- Lights the middle of a robot vacuum's start button and passes the press on to a switch below.
- Depths are from the button's top face, on its axis.
- The button has a recess 8 mm across and 1.2 mm deep, then a 4.4 mm bore down to 2.6 mm.
- The button is 24 mm across. Its brim, 28 mm across, lies 0.25 mm under the robot's shell, which keeps it from rising further.
- The switch's plunger is 2 mm across, with its tip at 7.0 mm, and moves 0.3 mm. The switch's body, 5.2 mm square, begins at 8.0 mm.
- Two lamps stand on the board beside the switch.
- A thumb may press with 20 N, on the guide or on the button around it.
- Indoors; wiped with a damp cloth.
- 100,000 a year.

The piece has to carry light and force at once, so I mould it in clear tinted PC. A disc of 7.9 mm fills the recess flush, and a 4.3 mm stem, 5.8 mm long, runs down to the plunger.

A press on the button's rim pulls the ledge away from under the disc, so the disc is bonded to it. At the rim, 12 mm off the axis, 20 N also levers the far side of the brim up against the shell, 14 mm off the axis, so the stem carries 20 × (12 + 14) / 14 = 37 N. The ring of contact is 34 mm², and 37 N puts 1.1 MPa on the bond. The same 37 N on the 2 mm plunger is 12 MPa on the stem's end, which PC bears.

The visible face must stay free of marks. The pin gate therefore sits on the stem's end, beside the plunger. With the switch pressed, 0.7 mm remains over its body, enough for a trimmed gate. The stem tapers by 0.6° to leave the mould.

The model, in CadQuery:

```python
"""Light guide. Heights count upward from the floor under the robot; the button's top face is at z = 76.5."""

from math import radians, tan
import cadquery as cq

FINE = 0.6
BOARD = 1.6
PANEL_Z = 74
PANEL_T = 2.5
LENS_T = 1.2
BUTTON_BOARD_Z = 65.4
TACT_HEIGHT = 2.5  # its plunger keeps the light guide's gate off its body

top = PANEL_Z + PANEL_T
shoulder = top - LENS_T
tip = BUTTON_BOARD_Z + BOARD + TACT_HEIGHT
tip_r = 4.3 / 2 - (shoulder - tip) * tan(radians(FINE))

result = (
    cq.Workplane("XZ")
    .moveTo(0, tip)
    .lineTo(tip_r, tip)
    .lineTo(4.3 / 2, shoulder)  # the stem works the switch
    .lineTo(7.9 / 2, shoulder)
    .lineTo(7.9 / 2, top)
    .lineTo(0, top)
    .close()
    .revolve(360, (0, 0, 0), (0, 1, 0))
)
```
